One pin is to serve two joints of a floor scrubber. In the first, the eye of a lifting actuator hangs between two lugs and pulls or pushes with up to 2,500 N, swinging slightly. In the second, near the floor, a squeegee rocks 2.5 degrees each way under a much lighter load.

Both joints have the same sizes. The eye is 20 mm wide and has a 12 mm bore. The lugs are 8 mm thick with 12 mm bores, and their inner faces are 20.4 apart, so the stack measures 36.4 over all. Fitters must be able to take the pin out with simple tools and use it again. Expect water and detergent. Quantity: 400 a year.

A headed pin with a spring clip comes out without damage, which a riveted or pressed pin would not. It is turned from stainless 303 bar, which cuts freely and needs no coating that the joint would wear off.

The shank is 11.88 mm, a running fit in the 12 mm bores. The head is 20 across and 3 thick. The groove starts 36.8 from the head, so the 36.4 stack keeps 0.4 of play. It is 9 mm in diameter and 1.15 wide, for a standard DIN 6799 clip of size 9, and the pin ends 4 mm past the groove's start.

At 2,500 N the double shear is 2,500 / (2 × 111), about 11 MPa. Bending between the lugs' middles, 28.4 apart, gives 11.5 N·m over 165 mm³, or 70 MPa. The groove lies outside the lugs and carries none of this.

The model, in FreeCAD:

```python
"""Actuator pin."""

import FreeCAD as App
import Part
from FreeCAD import Vector

HEAVY_T = 8
PIN_D = 12
PIN_PLAY = 0.12
END_PLAY = 0.2

RAM_GRIP = 2 * (10 + HEAVY_T + 2 * END_PLAY)
grip = RAM_GRIP

r, g = (PIN_D - PIN_PLAY) / 2, grip

head = Part.makeCylinder(10, 2.5)
head_chamfer = Part.makeCone(10, 9.5, 0.5, Vector(0, 0, 2.5))
shank = Part.makeCylinder(r, g, Vector(0, 0, -g))
groove = Part.makeCylinder(4.5, 1.15, Vector(0, 0, -g - 1.15))
end = Part.makeCylinder(r, 3.2 - 1.15, Vector(0, 0, -g - 3.2))
end_chamfer = Part.makeCone(r - 0.8, r, 0.8, Vector(0, 0, -g - 4))

pin = head.multiFuse([head_chamfer, shank, groove, end, end_chamfer]).removeSplitter()

result = pin
Part.show(result)
```
